- The part stands at the outer end of a manipulator's frame, between two 6 mm side plates that are 40.3 mm apart and 40 mm deep along it.
- Heights count from the lower beam's axis. That beam, 40 mm high, is pushed up between the plates from below and bolted at 0 mm.
- At the back: an upper beam 40 mm square at 222 mm, and a tie 40 mm square whose axis arrives at 393 mm, sloping at 30.5 degrees.
- The plates carry the boom's pivot at 393 mm, 58 mm in front. It pulls with up to 2.2 kN.
- The lower beam's bolt pushes outward with 3.1 kN.
- A buffer's M6 stud comes 12 mm through one plate at 105 mm.
- The part sits far out on the arm, so keep it light. 200 a year.

Pivot and tie meet at the same height, so the boom's pull goes almost straight into the tie. What bends the post is the lower bolt: 3.1 kN x 202 mm, up to the upper beam's underside, gives 0.63 kN m.

The post shares this with the side plates welded to it. A 40 x 40 x 2 mm tube and the two plates have about 6.7 cm³ together, and the stress is about 93 MPa. The tube alone would see about 180 MPa. With the plates there, 2 mm of S235 is enough and saves mass far out.

It is sawn square to 394 mm. The top, at 416 mm, is level with the upper edge of the tie. The foot ends 2 mm above the lower beam, which can then be fitted from below without touching.

One wall has a 9 mm hole, 311 mm below the top, to clear the buffer's stud.

The model, in CadQuery:

```python
"""Post. It lies along x, its top end at x = 0 and its foot at x = 394.

POST_TOP, LOWER_Z and BUFFER_Z are heights above the floor; the lower beam's axis is at LOWER_Z.
"""

import cadquery as cq

BEAM = 40
THIN_WALL = 2
TUBE_R = 4
BUFFER_Z = 1835  # rubber stop, whose stud comes through one side plate
RIVET_NUT_HOLE = 9
POST_TOP = 2146
LOWER_Z = 1730
POST_Z = LOWER_Z + BEAM / 2 + 2


def tube_corner(wall):
    return max(TUBE_R, wall + 1)


def box_tube(length, w, h, wall):
    """Hollow section along x, w across and h high."""
    outer = cq.Workplane("YZ").rect(w, h).extrude(length).edges("|X").fillet(tube_corner(wall))
    inner = (
        cq.Workplane("YZ")
        .rect(w - 2 * wall, h - 2 * wall)
        .extrude(length)
        .edges("|X")
        .fillet(tube_corner(wall) - wall)
    )
    return outer.cut(inner)


stud_hole = (
    cq.Workplane("XZ", origin=(POST_TOP - BUFFER_Z, 0, 0))
    .circle(RIVET_NUT_HOLE / 2)
    .extrude(BEAM)
)
post = box_tube(POST_TOP - POST_Z, BEAM, BEAM, wall=THIN_WALL).cut(stud_hole)  # clears the buffer's stud

result = post
```
